Two motors sit end to end in the front of an exoskeleton's thigh and get too hot to touch. The wearer's hands pass close by. Cover them without keeping the heat in. Two a year.

Datum: midway between the motors, on the line from hip joint to knee joint, 42 mm behind the motors' axis; x along the thigh, y forward, z sideways.

- Hot cases, with their end caps: from 8.5 to 75 mm each side of x = 0.
- Front surface of both: a flat at y = 75, 32 mm wide, then a 45 degree chamfer each side, 17 by 17 mm, down to y = 58.
- The edges of the thigh's metal channel end at y = 58, outside the chamfers.
- A block between the motors has an M4 thread in the middle of each chamfer at x = 0.
- It must come off with a hex key from the front.
- Knocks from hands and furniture, indoors.

The guard has to stop a hand yet let air through, so it is a thin shell with many small holes. PA12 conducts little heat, and powder printing makes the folded section at a quantity of two without a tool.

It follows the flat and both chamfers, 2 mm thick and 150 long, which covers both hot cases. Its edges stop at y = 58.3, just short of the channel, so it seats on the motors and not on the metal rims.

The holes are 4 mm, because the metal is too hot to touch and lies only 2 mm down. Through a 16 mm hole a fingertip would reach it. ISO 13857 asks for 2 mm behind a round hole of up to 4 mm, which is the shell's thickness.

They stand at 6 mm pitch, ten in a row each side of the middle, from 12 to 66 mm out, so all lie over the hot cases. Five rows fit on the flat and three on each 24 mm chamfer. That leaves 2 mm between holes, 2 mm beside them on the flat and at least 3.5 mm on the chamfers. The 220 holes open 2760 mm², three quarters of the 3620 mm² that six 16 mm holes on each face would give.

The middle of each face stays closed. There the two 4.5 mm screw holes go through the chamfers, square to them, so the screws pull the guard down from both sides.

The model, in FreeCAD:

```python
"""Motor guard. Perforated, over the two hot motors of a thigh."""

import math
import FreeCAD as App
import Part
from FreeCAD import Vector

HOUSING_FLAT = 75
HOUSING_HALF = 33
HOUSING_CHAMFER = 17
HOUSING_SHOULDER = HOUSING_FLAT - HOUSING_CHAMFER
GUARD_LENGTH, VENT_D, VENT_PITCH, GUARD_T = 150, 4, 6, 2  # a larger vent would let a fingertip reach the hot metal
VENT_ROWS, VENT_STEPS = (5, 3, 3), range(2, 12)  # rows on the flat and on each chamfer; a row's holes each side of the middle, in pitches
X = Vector(1, 0, 0)
Y = Vector(0, 1, 0)


def drill(d, way, point):
    """A cutter through the guard's wall, 1 mm proud of it on each side."""
    return Part.makeCylinder(d / 2, GUARD_T + 2, point - way, way)


def actuator_section(back, grow=0.0):
    """Across the actuator, in y and z: flat side, two chamfers, two cheeks."""
    half, flat, lean = HOUSING_HALF + grow, HOUSING_FLAT + grow, grow * math.tan(math.radians(22.5))
    shoulder, edge = HOUSING_SHOULDER + lean, HOUSING_HALF - HOUSING_CHAMFER + lean
    corners = [(back, -half), (shoulder, -half), (flat, -edge), (flat, edge), (shoulder, half), (back, half)]
    points = [Vector(0, y, z) for y, z in corners]
    return Part.Face(Part.makePolygon(points + points[:1]))


def extrude_both(face, amount):
    return face.translated(X * -amount).extrude(X * (2 * amount))


CHAMFER_MIDDLE = (HOUSING_FLAT - HOUSING_CHAMFER / 2, HOUSING_HALF - HOUSING_CHAMFER / 2)

faces = [((HOUSING_FLAT, 0), Y)] + [((CHAMFER_MIDDLE[0], s * CHAMFER_MIDDLE[1]), Vector(0, 1, s).normalize()) for s in (1, -1)]
guard = extrude_both(actuator_section(HOUSING_SHOULDER + 0.3, GUARD_T), GUARD_LENGTH / 2)
guard = guard.cut(extrude_both(actuator_section(0), GUARD_LENGTH))

holes = []
for ((y, z), way), rows in zip(faces, VENT_ROWS):
    across = X.cross(way) * VENT_PITCH
    for row in range(rows):
        for k in VENT_STEPS:
            for s in (1, -1):
                holes.append(drill(VENT_D, way, Vector(s * k * VENT_PITCH, y, z) + across * (row - rows // 2)))
for (y, z), way in faces[1:]:
    holes.append(drill(4.5, way, Vector(0, y, z)))

result = guard.cut(holes)
Part.show(result)
```
